Please design the arm that carries one motor of a caged quadcopter and ties the craft's centre to a support ring around it. We use 6,000 a year, and grams matter.

Measure x outward from the craft's centre. Two plates clamp the root from above and below as far as x = 48, with M3 bolts at x = 21.6 and 42. Three more arms meet this one at the centre, at 90° steps. The motor stands at x = 110 on a 24.9 mm base, with four M3 screws 8 mm from its axis, at 45° to the arm; its shaft end needs a 7 mm hole. The ring's outer edge is at x = 188, and its M3 bolts are at x = 182.8, y = ±8. A joint in the ring lies between them, which the arm must bridge.

Thrust is 13 N upward. In a crash the centre loads the root with 65 N and the motor adds 30 N, the ring holding the far end.

The crash decides the section. At the 42 mm bolt the moment is 95 × 140.8 − 30 × 68 = 11,300 N·mm. A bar 12 mm wide and 5 mm thick, less the 3.2 mm hole, sees 11,300 / (8.8 × 5² / 6) = 308 MPa. Carbon and epoxy sheet of at least 450 MPa bears that without counting the clamping plates, at little more than half aluminium's density. A flat arm can be routed straight from the sheet.

- **Root:** mitred at 45° each way, so four arms meet at the centre with about 0.4 mm between them.
- **Motor seat:** a 26 mm disc under the 24.9 mm base, blended into the bar with 12 mm radii. Even through its screw holes it keeps more width than the bar.
- **Outer end:** a T, 26 mm wide, which puts one bolt into the ring on each side of the joint.

The part in OpenSCAD (millimetres):

```openscad
// Arm.

$fn = 96;

BOLT_HOLE = 3.2;  // M3 clearance
RING_R = 188;
RING_PAD_W = 12.5;
RING_BOLT_R = 183;
RING_BOLT_ANGLE = 2.5;  // each pair of bolts lies this far to either side
ARM_W = 12;
ARM_T = 5;
ARM_END_W = 26;
ARM_SEAT_D = 26;
ARM_BLEND = 3;
ARM_ROOT_GAP = 0.3;  // the mitred roots meet under the top plate
ROOT_BOLT_R = 42;
MOTOR_R = 110;
MOTOR_BOLT_R = 8;
MOTOR_RELIEF = 7;
STACK = 30.5;

function polar(r, angle) = [r * cos(angle), r * sin(angle)];

motor_holes = [for (k = [0:3]) [MOTOR_R, 0] + polar(MOTOR_BOLT_R, 45 + 90 * k)];

arm_holes = concat(
    [[norm([STACK / 2, STACK / 2]), 0], [ROOT_BOLT_R, 0]],
    motor_holes,
    [for (side = [1, -1]) polar(RING_BOLT_R, side * RING_BOLT_ANGLE)]
);

end = RING_R - RING_PAD_W;
root = ARM_ROOT_GAP + ARM_W / 2;

// Round the inner corners only
module fillet_inner(r) {
    offset(r = -r) offset(delta = r) children();
}

// Round the outer corners only
module fillet_outer(r) {
    offset(r = r) offset(delta = -r) children();
}

module plan() {
    fillet_outer(ARM_BLEND)
    fillet_inner(ARM_BLEND) {
        // Bar, blended into the motor seat
        fillet_inner(4 * ARM_BLEND) {
            polygon([
                [ARM_ROOT_GAP, 0],
                [root, -ARM_W / 2],
                [RING_R, -ARM_W / 2],
                [RING_R, ARM_W / 2],
                [root, ARM_W / 2]
            ]);
            translate([MOTOR_R, 0])
                circle(d = ARM_SEAT_D);
        }
        // Ring pad
        translate([end, -ARM_END_W / 2])
            square([RING_PAD_W, ARM_END_W]);
    }
}

linear_extrude(height = ARM_T)
    difference() {
        plan();
        for (p = arm_holes)
            translate(p)
                circle(d = BOLT_HOLE);
        translate([MOTOR_R, 0])
            circle(d = MOTOR_RELIEF);
    }
```
